- Plate lies on the upper edges of 27 of these while torches cut it. They are burnt in use, and the operator replaces them by hand.
- The table is 2,500 mm wide. Datum: its middle, at the height of the cutting plane.
- Three upright holders, each 5 mm thick, stand across the piece at the middle and 1,235 mm to either side. Each has a slot 6 mm wide, open at the top.
- The outer slots' floors lie 110 mm below the datum, the middle one's 98 mm below.
- It must not creep lengthwise when plate is dragged over it.
- Load: a plate 2 m wide and 3.5 m long that weighs 4 t. It lies on 23 of them, so 1.7 kN each.
- The cutting current passes through it to the holders.
- 1,620 a year, besides spares.

This is a wearing piece, so it should be cheap, bare and quick to change. Laser-cut S235 needs no further work, and unpainted steel passes the cutting current.

It is 5 mm thick, to drop into 6 mm slots even when a little warped, and 110 mm high. At 2,490 mm long it stays within the table's width and weighs 10.8 kg, which one person can lift.

The middle slot's floor is 12 mm higher than the others. A notch 12 mm high and 6 mm wide sits over the 5 mm holder there and stops the slat from creeping.

Over that notch the load gives 150 N m. On 98 mm of height that is 19 MPa. Burnt down by 55 mm, the slat would still see only about 100 MPa, so the height is there to be used up.

The part in OpenSCAD (millimetres):

```openscad
// Slat. x runs along it; its lower edge lies on z = 0, so the datum, in the middle of its upper edge, is at z = 110.

$fn = 96;

TABLE_W = 2500;
SLAT_H = 110;
SLAT_T = 5;
SLOT_PLAY = 1;
COMB_T = 5;
SLAT_NOTCH = 12;  // over the middle comb, so that a slat can't be pushed along

eps = 0.01;

// A box standing on z = 0, centred in x and y.
module flat_bar(x, y, z) {
    translate([-x / 2, -y / 2, 0])
        cube([x, y, z]);
}

difference() {
    flat_bar(TABLE_W - 10, SLAT_T, SLAT_H);
    translate([0, 0, -eps])
        flat_bar(COMB_T + SLOT_PLAY, 2 * SLAT_T, SLAT_NOTCH + eps);
}
```
